Design the seat for a ring choke on the AC board of a 125 kVA inverter. It keeps three phase windings, 400 V apart, off each other and off the board's copper.

Take the ring's axis and the board's face as datum. The core is 90 mm outside, 56 mm in the bore and 30 mm high. Each winding lies 6 mm thick above and below it and is 36 mm wide, centred at 90, 210 or 330°. In the bore the windings reach to 13 mm from the axis. Each sends two 9 mm leads into the board, 51 mm out and 15 mm either side of its centre line. The wound core is glued to the seat before the two go on the board.

The board has a 5 mm hole on the axis, reached from behind. A bare live bar passes 64 mm from the axis.

The board hangs upright. Core and copper weigh 0.7 + 0.5 = 1.2 kg, so a 3 g set-down pulls along the board with 1.2 × 9.81 × 3 = 35 N. Sealed, warm air. 20,000 a year.

Live windings lie on this piece and round it, so it is flame-retardant PBT-GF30. Everything on it rises from one disc, and a simple mould parted at the underside will do.

The disc is 122 mm across and 2.5 mm thick. It lies under all three windings, and six 9.5 mm holes pass the leads with 3 mm of rim outside them.

Three radial ribs stand between the windings. They are 6 mm high, as deep as the copper under the ring, so the core rests on the ribs and not on its wires. In the bore they rise as fences to 44.5 mm, level with the windings' tops, and their ends centre the core. At 2.8 mm thick they clear the windings' corners by about 0.9 mm.

A central boss with a 3.9 mm pilot hole takes one 4.8 mm tapping screw from behind. At set-down the choke tips about the disc's rim, and the screw holds only 35 × 23.5 / 61 = 13 N.

The part in CadQuery (millimetres):

```python
"""Filter base. Keeps the common-mode choke's windings off the board and apart, and carries its core on three seats; it is screwed to the board, z = 0."""

import cadquery as cq

MOULD_DRAFT = 1
SEAT_DRAFT = 0.6
CAST_R = 0.8
RING_CORE = (90, 56, 30)
RING_BUILD = 6
RING_TURNS = (90, 210, 330)
RING_BASE_D, RING_BASE_T, RING_FENCE_T, RING_BOSS = 122, 2.5, 2.8, (10, 17, 3.9)  # the boss: diameter, height, pilot hole
PINS = {  # the thick solder pins: their hole, and their places
    "winding": (9.5, [(0, -15), (0, 15)]),
}

outside, bore, height = RING_CORE
(boss_d, boss_h, pilot), seat = RING_BOSS, RING_BASE_T + RING_BUILD

part = cq.Workplane("XY").circle(RING_BASE_D / 2).extrude(RING_BASE_T, taper=MOULD_DRAFT)

floor = cq.Workplane("XY", origin=(0, 0, RING_BASE_T))
rib = floor.rect(outside / 2 + 2, RING_FENCE_T, centered=(False, True)).extrude(seat - RING_BASE_T, taper=SEAT_DRAFT)
fence = (
    floor.center(-RING_FENCE_T / 4, 0)
    .rect(bore / 2 - 0.2 + RING_FENCE_T / 4, RING_FENCE_T, centered=(False, True))
    .extrude(seat + height + RING_BUILD - RING_BASE_T, taper=SEAT_DRAFT)
)
for turn in RING_TURNS:
    part = part.union(rib.rotate((0, 0, 0), (0, 0, 1), turn + 60))
    part = part.union(fence.rotate((0, 0, 0), (0, 0, 1), turn + 60))

part = part.union(floor.circle(boss_d / 2).extrude(boss_h - RING_BASE_T, taper=MOULD_DRAFT))

# Rounds the inside corners where walls, ribs and bosses stand on the base.
reach = outside / 2 + 5
part = part.edges(
    cq.selectors.BoxSelector(
        (-reach, -reach, RING_BASE_T - 0.1), (reach, reach, RING_BASE_T + 0.1), boundingbox=True
    )
).fillet(CAST_R)

part = part.cut(cq.Workplane("XY").circle(pilot / 2).extrude(boss_h - RING_BASE_T, taper=SEAT_DRAFT))

hole, pins = PINS["winding"]
leads = (
    cq.Workplane("XY")
    .pushPoints([(outside / 2 + RING_BUILD + x, y) for x, y in pins])
    .circle(hole / 2)
    .extrude(RING_BASE_T)
)
for turn in RING_TURNS:
    part = part.cut(leads.rotate((0, 0, 0), (0, 0, 1), turn))

result = part
```
